Each rotor of our drone turns on two 15 × 28 × 7 ball bearings, set 7 mm apart on a fixed 15 mm mast. Please design what keeps their inner rings apart. The inner rings are 19.2 mm outside. A separate sleeve of 25 mm bore turns round your part with the outer rings.

A locknut clamps the whole stack with about 6 kN, and the rotor bends the mast with up to 13 N m. The clamped stack has to stiffen the mast, because the airframe's first bending mode lies close to the rotor's speed. Damp may get past the bearings' seals. There are two in each drone, so 600 a year.

The bearings fix the length at 7 mm and the mast fixes the bore, made 15.03 mm to slide on. Outside diameter and material are left to choose.

I stop at 18.8 mm, just inside the inner ring's edge, so the sleeve bears only on that ring and stays 3 mm clear of the turning one. That leaves a wall of 1.9 mm. In so thin a wall stiffness has to come from the material: stainless 304 is nearly three times as stiff as aluminium, and damp does not harm it uncoated.

The 0.3 mm chamfers leave 68 mm² on each end face, so 6 kN gives 88 MPa. It is a plain sleeve for the lathe, except in its length, which must match that of the turning sleeve between the outer rings. If mine is shorter by more than the bearings' small end play, the locknut presses through the balls, and their static rating is only about 2.3 kN. An ordinary tolerance of 0.1 mm is too wide for that: turn both sleeves to 7 mm within 0.01 mm, with their ends parallel.

The part in FreeCAD (millimetres):

```python
"""Inner spacer."""

import math
import FreeCAD as App
import Part
from FreeCAD import Vector

MAST_R = 7.5
SLIDE_R = MAST_R + 0.015
SPACER_R = 9.4
BEARING_W = 7
INNER_BEARING_Z = 17
OUTER_BEARING_Z = 31


def corners(points):
    """A closed outline of (r, z) or (r, z, chamfer), with its chamfers drawn."""
    out = []
    for before, p, after in zip(points[-1:] + points, points, points[1:] + points):
        for q in (before, after) if len(p) > 2 else ():
            share = p[2] / math.dist(p[:2], q[:2])
            out.append((p[0] + (q[0] - p[0]) * share, p[1] + (q[1] - p[1]) * share))
        out += [p] * (len(p) == 2)
    return out


def section(points):
    """The half section of a round piece."""
    outline = [Vector(r, 0, z) for r, z in corners(points)]
    return Part.Face(Part.makePolygon(outline + outline[:1]))


def sleeve(bore_r, r, z0, z1, edge=0.3):
    return [(bore_r, z0, edge), (r, z0, edge), (r, z1, edge), (bore_r, z1, edge)]


INNER_SPACER_SECTION = sleeve(SLIDE_R, SPACER_R, 0, OUTER_BEARING_Z - INNER_BEARING_Z - BEARING_W)

spacer = section(INNER_SPACER_SECTION).revolve(Vector(0, 0, 0), Vector(0, 0, 1), 360)

result = spacer
Part.show(result)
```
